A pool cleaner creeps along the floor and must roll along a wall that it meets at a slant, not stick there. Design the free-turning bumper for this.

Datum: the floor point under the cleaner's centre. The bumper's axis passes 50 mm above it and climbs forward at 44°; stations s run up the axis from there.

- Bearing: a smooth band on a nut, s = 238 to 254, 60 mm across at the bottom and 60.4 at the top.
- Below the band: a ring 65 mm across.
- Above it: the nut's fluted grip, 62 mm across.
- The cleaner's floor disc reaches 202 mm from the centre; the bumper must reach a wall ahead before it.

The owner pushes it on over the grip by hand, without tools. Contact force averages about 2 N, in jolts. Keep it under 400 mm across and at least 50 mm off the floor. Sun, chlorine; 30,000 a year.

Rolling along a wall calls for a wheel, and snapping it over a grip calls for a springy hub. Polypropylene gives the spring, stands pool water and moulds in one piece. Plain polypropylene turns brittle in the sun, so the grade must be UV-stabilised.

The wheel is 333 mm across. On its leaning axis the rim stands over 90 mm ahead of the disc's edge, and its lowest point is almost 100 mm off the floor. The hoop is 11 mm deep and rounded outside. Five spokes, 4.4 mm thick, fork into ten arms, so the hoop is held at ten places with little material.

The hub's bore is 61 mm, which gives about 0.4 mm of radial play on the band, and its 14.6 mm length leaves 1.4 mm of end play. It has to spread by 0.5 mm a side to pass the 62 mm grip. Ten round-ended slits, 11 mm long and cut in turn from each edge, let it do so. The push this needs, about 50 N by estimate, is to be tested.

CAD program (CadQuery, mm):

```python
"""Deflector wheel, drawn upright on its own axis: z is the station s, so the origin lies 50 mm above the floor point."""

import math
import cadquery as cq

DRAFT = 1
PLAY = 0.3
BAND_R = 30.2
WHEEL_S = 246
WHEEL_HUB_R = 33
WHEEL_HUB_L = 14.6
WHEEL_R, HOOP_T, HOOP_L = 166.5, 4.4, 11
SPOKES, SPOKE_T, SPOKE_ROOT, SPOKE_NECK = 5, 4.4, 11.5, 22
FORK_ANGLE, ARM_ANGLE, ARM_W, FORK_BLENDS, END_BLEND = 25, 54, 6.5, (30, 22), 4
ROOT_BLEND = 2
SLIT_W, SLIT_L, SLIT_ANGLE = 2.6, 11, (43.5, 28.5)  # the hub goes over the nut's ribs with about 50 N


def sin(degrees):
    return math.sin(math.radians(degrees))


def cos(degrees):
    return math.cos(math.radians(degrees))


def lean(height, degrees=DRAFT):
    """What a draft takes away over a height."""
    return height * math.tan(math.radians(degrees))


def turned(*points):
    """A solid of revolution about z from (radius, height) corners."""
    return cq.Workplane("XZ").polyline(points).close().revolve(360, (0, 0, 0), (0, 1, 0))


def hub_slits(way):
    """Round-ended slits from the hub's upper (1) or lower (-1) edge; between them it spreads over the nut's ribs."""
    edge, end = WHEEL_S + way * WHEEL_HUB_L / 2, SLIT_L - SLIT_W / 2
    mouth = SLIT_W / 2 + lean(end)
    slit = (
        cq.Workplane("YZ")
        .workplane(offset=BAND_R - 2)
        .moveTo(-SLIT_W / 2, edge - way * end)
        .threePointArc((0, edge - way * SLIT_L), (SLIT_W / 2, edge - way * end))
        .lineTo(mouth, edge)
        .lineTo(-mouth, edge)
        .close()
        .extrude(7)
    )
    return [slit.rotate((0, 0, 0), (0, 0, 1), k * 360 / SPOKES + SLIT_ANGLE[way < 0]) for k in range(SPOKES)]


bore, hub, hoop = BAND_R + PLAY, WHEEL_HUB_L / 2, HOOP_L / 2
reach = WHEEL_R - HOOP_T / 2
tip, out = cq.Vector(reach * cos(FORK_ANGLE), reach * sin(FORK_ANGLE)), cq.Vector(cos(ARM_ANGLE), sin(ARM_ANGLE))
inner, outer = (tip + out * HOOP_T + cq.Vector(out.y, -out.x) * (way * ARM_W / 2) for way in (1, -1))
crotch, shoulder = inner - out * (inner.y / out.y), outer - out * ((outer.y - SPOKE_NECK / 2) / out.y)
side = [(bore, SPOKE_ROOT / 2), (shoulder.x, shoulder.y), (outer.x, outer.y), (inner.x, inner.y)]
ends = (WHEEL_HUB_R - 0.8, WHEEL_R - HOOP_T + 0.8)
base = cq.Plane(origin=(0, 0, WHEEL_S - SPOKE_T / 2))

spoke = (
    cq.Workplane(base)
    .polyline([(x, -y) for x, y in side] + [(crotch.x, 0)] + side[::-1])
    .close()
    .extrude(SPOKE_T)
)
spoke = spoke.edges("|Z").filter(lambda e: abs(e.Center().y) < 1).fillet(FORK_BLENDS[0])
spoke = spoke.edges("|Z").filter(lambda e: abs(e.Center().x - shoulder.x) < 0.01).fillet(FORK_BLENDS[1])

# the disc's seam is turned into a fork arm, clear of the windows
windows = (
    cq.Workplane(base)
    .circle(ends[1])
    .extrude(SPOKE_T)
    .rotate((0, 0, 0), (0, 0, 1), FORK_ANGLE)
    .cut(cq.Workplane(base).circle(ends[0]).extrude(SPOKE_T))
)
for k in range(SPOKES):
    windows = windows.cut(spoke.rotate((0, 0, 0), (0, 0, 1), k * 360 / SPOKES))
windows = (
    windows.edges("|Z")
    .filter(lambda e: any(abs(math.hypot(e.Center().x, e.Center().y) - end) < 0.01 for end in ends))
    .fillet(END_BLEND)
)

spokes = cq.Workplane(base).circle(reach + 0.8).extrude(SPOKE_T).cut(windows)
spokes = spokes.faces("|Z").edges().filter(lambda e: not e.IsClosed()).fillet(SPOKE_T / 2 - 0.5)

hoop_profile = (
    cq.Sketch()
    .polygon([
        (-HOOP_T / 2, 0), (0.2 - HOOP_T / 2, -hoop), (0.8, -hoop), (1.1, -2.2), (HOOP_T / 2, -1.2),
        (HOOP_T / 2, 1.2), (1.1, 2.2), (0.8, hoop), (0.2 - HOOP_T / 2, hoop), (-HOOP_T / 2, 0),
    ])
    .vertices()
    .filter(lambda v: abs(v.Y) > 1 and v.X > 0)
    .fillet(0.9)
    .reset()
    .vertices()
    .filter(lambda v: abs(v.Y) > 1 and v.X < -1)
    .chamfer(0.5)
    .reset()
)
rim = (
    cq.Workplane("XZ")
    .placeSketch(hoop_profile.moved(cq.Location(cq.Vector(reach, WHEEL_S, 0))))
    .revolve(360, (0, 0, 0), (0, 1, 0))
)
sleeve = turned(
    (bore, WHEEL_S - hub), (WHEEL_HUB_R - 0.2, WHEEL_S - hub), (WHEEL_HUB_R, WHEEL_S),
    (WHEEL_HUB_R - 0.2, WHEEL_S + hub), (bore, WHEEL_S + hub),
)


def at_root(edge):
    """Whether an edge is where a spoke meets the hub."""
    points = [edge.positionAt(t) for t in (0.1, 0.5, 0.9)]
    return all(abs(math.hypot(p.x, p.y) - WHEEL_HUB_R) < 0.15 and 0.01 < abs(p.z - WHEEL_S) < SPOKE_T for p in points)


wheel = spokes.union(sleeve).union(rim)
wheel = wheel.edges().filter(at_root).fillet(ROOT_BLEND)
wheel = wheel.cut(turned(
    (0, WHEEL_S - hub), (bore + 0.7, WHEEL_S - hub), (bore + 0.1, WHEEL_S - hub + 1.2),
    (bore, WHEEL_S), (bore + 0.1, WHEEL_S + hub), (0, WHEEL_S + hub),
))
for slit in [*hub_slits(1), *hub_slits(-1)]:
    wheel = wheel.cut(slit)

result = wheel
```
